Please design the holder for the traverse limit switch of a take-out robot. All positions are from one datum point on the carriage plate's top face, z up; the plate's edge is at x = 122. The switch is 18 x 18 x 36 mm, weighs 25 g and hangs with its back at z = 0, in a notch in the plate's edge. It lies along y from -126 to -90, centred on x = 126.5, and takes two M3 screws from below at y = -104 and -94. The plate offers two M4 threads at (105, -64) and (116, -64). A beam's foot stands on the plate up to x = 120 wherever y is below -96. The switch reads thin dogs 2 mm under its face, so it must not sag. The carriage accelerates at up to 9 m/s2. Oil mist is present. Volume is 200 a year.

Only a 25 g switch hangs here, so the threads set the thickness, not the load. A flat L cut from 4.76 mm S235 gives the M3 screws over nine turns, and the switch needs no loose nuts in the notch.

The foot of the L lies on the carriage plate with two 4.5 mm holes for the M4 screws. Its arm is 14 mm wide and runs out past the plate's edge over the switch. The arm's inner edge is at x = 121.5, which clears the end of the beam's foot by 1.5 mm, and its outer edge is flush with the switch. It stops 6 mm beyond the last switch screw.

Since the strap lies flat on the same face that the switch's height is measured from, it needs no bend and no adjustment in height. Laser cutting gives the outline; the small holes are finished in a jig. It is powder coated.

The model, in CadQuery:

```python
"""Limit strap."""

import cadquery as cq

STRAP = 3.04
CAP_T = 4.76
CLEAR = {3: 3.4, 4: 4.5, 5: 5.5, 6: 6.6, 8: 9, 10: 11, 12: 13.5}
TUBE_W = 125
LIMIT_X, LIMIT_Y, LIMIT_SCREWS = TUBE_W + STRAP / 2, -126, [(105, -64), (116, -64)]  # trips 5 past either end of the stroke
SWITCH = 18
SWITCH_HOLES = (22, 32)

x0, y = LIMIT_SCREWS[0]
inner, outer, tip = LIMIT_X - 5, LIMIT_X + SWITCH / 2, LIMIT_Y + SWITCH_HOLES[0] - 6

strap = (
    cq.Workplane("XY")
    .polyline([(x0 - 6, y + 8), (x0 - 6, y - 8), (inner, y - 8), (inner, tip), (outer, tip), (outer, y + 8)])
    .close()
    .extrude(CAP_T)
)
strap = strap.edges("|Z and (<X or <Y)").fillet(2)
strap = strap.edges(cq.selectors.NearestToPointSelector((inner, y - 8, CAP_T / 2))).fillet(3)
strap = strap.edges("|Z and >X and >Y").fillet(4)

strap = (
    strap.faces(">Z").workplane(origin=(0, 0, 0))
    .pushPoints(LIMIT_SCREWS)
    .hole(CLEAR[4])
    .faces(">Z").workplane(origin=(0, 0, 0))
    .pushPoints([(LIMIT_X, LIMIT_Y + s) for s in SWITCH_HOLES])
    .hole(3)
)

result = strap
```
